- Armour-like shell that joins a toy robot's left arm to its swinging rocker and lets a child set the arm's angle.
- Datum: shoulder axis; x out from the body's middle, y back, z up.
- Rocker: hub 6.0 mm across from x 21.15 to 23.6, with an 8 mm step behind it. A 7 mm washer at x 23.7 keeps the shell on.
- Rocker's stop tab: y 9.4 to 14.8, z -6.2 to 1.8, out to x 22.45. The shell must turn about 190° between its two sides.
- Upper arm: 4.4 mm (x) by 3.6 mm (y), centred at x 32.4, y 6.9. Its side pin, 3.2 mm across and 4 mm long, points inward at z 0. The arm ends 9 mm above the pin and runs on below.
- The arm weighs about 6.5 g, 30 mm out: 2 mN m to hold.
- Yearly need: 200,000.

The joint has to hold 2 mN m and still turn by hand. A plain tight eye would lose its grip with the moulding's scatter, so I make the grip a spring. Two 1 mm slits free a lobe of the 2.4 mm plate, and a flat on it is pressed 0.15 mm by the hub. At about 3 N, friction on both sides of the hub gives 2 x 3 N x 0.3 x 3 mm = 5.4 mN m. The lobe runs out forward into the armour's spike.

The eye is 6.2 mm, so the 7 mm washer laps its rim by 0.3 to 0.5 mm. A stop pin, 2.4 mm across, reaches in to x 21.1 and meets the rocker's tab.

Over the plate stands a hollow dome, 20.8 mm across, with 2 mm walls. A 4 mm slot in it takes the arm from outside and keeps it from turning, and a ribbed hexagonal socket grips its pin. I mould it in ABS, which is springy enough for the lobe, and it pulls along x.

The model, in build123d:

```python
"""Left shoulder."""

import functools
import math
from build123d import *

SHELL = 2.0
WALL = 1.2
DRAFT = 1.0
RIB_DRAFT = 0.6
PLAY = 0.2  # on the diameter of what runs
SNUG, CRUSH = 0.04, 0.2  # a peg's socket is so much too small, across its flats and over its ribs (twice the moulding's scatter)
SLIT = 1.0
LEAD_IN = 0.3
ROCKER_HUB_D = 6.0
SHELL_X, SHELL_T, DOME_X = 21.2, 2.4, 22.6
DOME, DOME_R, DOME_SIDE_X, DOME_TOP_X = (6.9, 3.7), 10.4, 29.5, 34.2
SPIKE = [(-3, 6.2), (-19, 0.8), (-19.5, 1.4), (-25.8, -2.4, 0.4), (-25.3, -3.6, 0.4), (-7, -3.2), (-4.5, -8, 4), (3.5, -8, 2), (5, 2)]
SPIKE_TIP = [(-18, -3.2), (-18, 0.2), (-24, -2), (-24, -3.2)]
SCREW_POCKET = [(3.6, 3.7, 2.5), (-9, 3.7), (-9, -3.7), (3.6, -3.7, 2.5)]
SPIKE_RIB = [(-2, 5.6), (-18.5, 0.1), (-18.5, -1.1), (-2, 4.2)]
TONGUE_ROOT, TONGUE_TIP, TONGUE_PAD, TONGUE_PRELOAD = (-9, -0.4), (-0.6, -9), 232, 0.15  # two slits free the spike's lobe, whose pad bears on the hub at that angle
STOP_PIN, STOP_PIN_D, STOP_PIN_LENGTH = (4.7, 12.4), 2.4, 1.5
ARM_X, ARM_WIDTH, ARM_T, ARM_PIN_D, ARM_PIN_LENGTH = 32.4, 4.4, 3.6, 3.2, 4
ARM_TOP_Z = 9


def polar(radius, angle):
    return radius * math.cos(math.radians(angle)), radius * math.sin(math.radians(angle))


def turned(point, angle, about=(0, 0)):
    """A point of an outline, turned about the origin and then moved to about."""
    c, s = polar(1, angle)
    return (about[0] + point[0] * c - point[1] * s, about[1] + point[0] * s + point[1] * c, *point[2:])


def slope(angle):
    return math.tan(math.radians(angle))


def box(u0, u1, v0, v1, radius=0):
    return [(u0, v0, radius), (u1, v0, radius), (u1, v1, radius), (u0, v1, radius)]


def slot(a, b, width):
    """Outline of a round-ended slot between two centres."""
    length, angle = math.dist(a, b), math.degrees(math.atan2(b[1] - a[1], b[0] - a[0]))
    return [turned(p, angle, a) for p in box(-width / 2, length + width / 2, -width / 2, width / 2, width / 2)]


def across(axis, at):
    """The sketch plane square to an axis."""
    return {"X": Plane.YZ.offset(at), "Y": Plane.XZ.offset(-at), "Z": Plane.XY.offset(at)}[axis]


def contour(outline, inset=0):
    """The face inside an outline, with every side drawn in by inset."""
    spots = [Vector(p[0], p[1]) for p in outline]
    ways = [(b - a).normalized() for a, b in zip(spots, spots[1:] + spots[:1])]
    hand = math.copysign(1, sum(a.cross(b).Z for a, b in zip(spots, spots[1:] + spots[:1])))
    corners = []
    for k, (spot, given) in enumerate(zip(spots, outline)):
        before, after = ways[k - 1], ways[k]
        bend = math.atan2(before.cross(after).Z, before.dot(after))
        inward = Vector(0, 0, hand).cross(before + after) / (1 + before.dot(after))
        radius = max(given[2] - inset * math.copysign(1, bend * hand), 0.2) if given[2:] and given[2] else 0
        corners.append((spot + inward * inset, before, after, bend, radius))
    edges, ends = [], []
    for spot, before, after, bend, radius in corners:
        reach = radius * math.tan(abs(bend) / 2)
        middle = spot + (after - before).normalized() * radius * (1 / math.cos(bend / 2) - 1)
        ends.append((spot - before * reach, middle, spot + after * reach, radius))
    for (first, middle, last, radius), following in zip(ends, ends[1:] + ends[:1]):
        if radius:
            edges.append(Edge.make_three_point_arc(first, middle, last))
        if (following[0] - last).length > 1e-5:
            edges.append(Edge.make_line(last, following[0]))
    return Face(Wire(edges))


def skin(axis, levels, smooth=False, mode=Mode.ADD):
    """Lofts through levels of (place on the axis, outline, inset)."""
    loft([across(axis, at) * contour(outline, inset) for at, outline, inset in levels], ruled=not smooth, mode=mode)


def pad(axis, outline, start, end, draft=0, edge=0, inset=0, mode=Mode.ADD):
    """Extrudes an outline from start to end, narrowing by the draft, with a chamfer of edge round its end."""
    way, taper = math.copysign(1, end - start), abs(end - start) * slope(draft)
    if draft or edge:
        chamfered = [(end - way * edge, outline, inset + taper)] if edge else []
        skin(axis, [(start, outline, inset), *chamfered, (end, outline, inset + taper + edge)], mode=mode)
    else:
        extrude(across(axis, start) * contour(outline, inset), abs(end - start), getattr(Axis, axis).direction * way, mode=mode)


def pocket(axis, outline, start, end, draft=0, edge=0, inset=0):
    pad(axis, outline, start, end, draft, edge, inset, Mode.SUBTRACT)


def spin(axis, at, profile, mode=Mode.ADD):
    """Revolves a profile of (radius, place on the axis) about the line through at."""
    plane, way = across(axis, 0), getattr(Axis, axis).direction
    origin = plane.from_local_coords(at)
    revolve(Plane(origin, x_dir=plane.x_dir, z_dir=plane.x_dir.cross(way)) * contour(profile), Axis(origin, way), mode=mode)


def post(axis, at, d, start, end, draft=0, edge=0, mode=Mode.ADD):
    """A round boss or peg, d across at its start, with a lead-in of edge at its end."""
    way, tip = math.copysign(1, end - start), d / 2 - abs(end - start) * slope(draft)
    lead = [(tip, end - way * edge)] if edge else []
    spin(axis, at, [(0, start), (d / 2, start), *lead, (tip - edge, end), (0, end)], mode)


def bore(axis, at, d, start, end, draft=0, edge=0):
    """A cored hole, d across at its start, where edge chamfers its mouth."""
    way, tip = math.copysign(1, end - start), d / 2 - abs(end - start) * slope(draft)
    mouth = [(d / 2 + edge, start), (d / 2, start + way * edge)] if edge else [(d / 2, start)]
    spin(axis, at, [(0, start), *mouth, (tip, end), (0, end)], Mode.SUBTRACT)


def socket(axis, at, peg_d, start, end, snug=SNUG):
    """A hexagonal hole with a lead-in. Its flats steady the peg, a sharp rib on every other flat crushes on it and still grips
    where the hole comes out large, and the corners take what is crushed, so the boss doesn't split."""
    flat, crest = (peg_d - snug) / 2, (peg_d - CRUSH) / 2
    side, foot = flat * slope(30), 1.5 * (flat - crest)
    third = [(flat, -side), (flat, -foot), (crest, 0), (flat, foot), (flat, side)]
    pocket(axis, [turned(p, 120 * k + 30, at) for k in range(3) for p in third], start, end)
    bore(axis, at, 2 * math.hypot(flat, side) + 0.1, start, start + math.copysign(0.4, end - start), 45)


ORIGIN = (0, 0)


@functools.cache
def make_left_shoulder():
    """Hollow dome with the slot for the upper arm, on a plate that runs out into a spike."""
    floor = ARM_X - ARM_WIDTH / 2
    arm_slot = box(DOME[0] - ARM_T / 2 - 0.2, DOME[0] + ARM_T / 2 + 0.2, -10, ARM_TOP_Z + 1.2, 0.6)

    def dome(wall, start):
        r = DOME_R - wall
        return [(0, start), (r, start), (r - 0.3, DOME_SIDE_X + 1.6 - wall * 0.7, 3.6 - wall), (4, DOME_TOP_X - wall, 12), (0, DOME_TOP_X - wall)]

    with BuildPart() as part:
        spin("X", DOME, dome(0, DOME_X))
        pocket("X", SCREW_POCKET, SHELL_X + SHELL_T, DOME_TOP_X + 1, -DRAFT)
        pocket("X", arm_slot, floor, DOME_TOP_X + 1, -DRAFT)
        pad("X", SPIKE, SHELL_X, SHELL_X + SHELL_T, DRAFT)
        pad("X", SPIKE_TIP, SHELL_X + SHELL_T - 0.5, SHELL_X + SHELL_T + 0.8, 12, inset=0.1)
        pad("X", SPIKE_RIB, SHELL_X + SHELL_T - 0.5, SHELL_X + SHELL_T + 0.6, 3)
        with BuildPart(mode=Mode.SUBTRACT):
            spin("X", DOME, dome(SHELL, SHELL_X - 1))
            pocket("X", SCREW_POCKET, SHELL_X - 1, DOME_TOP_X, -DRAFT, inset=-WALL + 0.1)
            pocket("X", arm_slot, floor - WALL, DOME_TOP_X, -DRAFT, inset=-WALL)
            bore("X", (DOME[0], 0), ARM_PIN_D + 2.2, floor, floor - ARM_PIN_LENGTH, DRAFT)
            bore("X", STOP_PIN, STOP_PIN_D + 0.2, SHELL_X - 1, DOME_TOP_X, -DRAFT)
        post("X", STOP_PIN, STOP_PIN_D, DOME_X, DOME_X - STOP_PIN_LENGTH, edge=0.1)
        socket("X", (DOME[0], 0), ARM_PIN_D, floor, floor - ARM_PIN_LENGTH)
        # a flat on the sprung lobe presses the rocker's hub against the far side of the eye with 3 N, and holds the arm as set
        flat = ROCKER_HUB_D / 2 - TONGUE_PRELOAD
        with BuildPart(mode=Mode.SUBTRACT):
            post("X", polar(PLAY / 2, TONGUE_PAD), ROCKER_HUB_D + PLAY, SHELL_X, SHELL_X + SHELL_T)
            pocket("X", [turned(p, TONGUE_PAD) for p in box(flat, ROCKER_HUB_D, -ROCKER_HUB_D, ROCKER_HUB_D)], SHELL_X, SHELL_X + SHELL_T)
        bore("X", ORIGIN, ROCKER_HUB_D + 2 * LEAD_IN, SHELL_X, SHELL_X + 0.5, 45)
        pocket("X", slot((0, TONGUE_ROOT[1]), TONGUE_ROOT, SLIT), SHELL_X, SHELL_X + SHELL_T)
        pocket("X", slot(ORIGIN, TONGUE_TIP, SLIT), SHELL_X, DOME_TOP_X, -RIB_DRAFT)
        pocket("X", box(TONGUE_ROOT[0], TONGUE_TIP[0] / 2, TONGUE_TIP[1], 0), SHELL_X + SHELL_T, DOME_TOP_X)
    return part.part


result = make_left_shoulder()
```
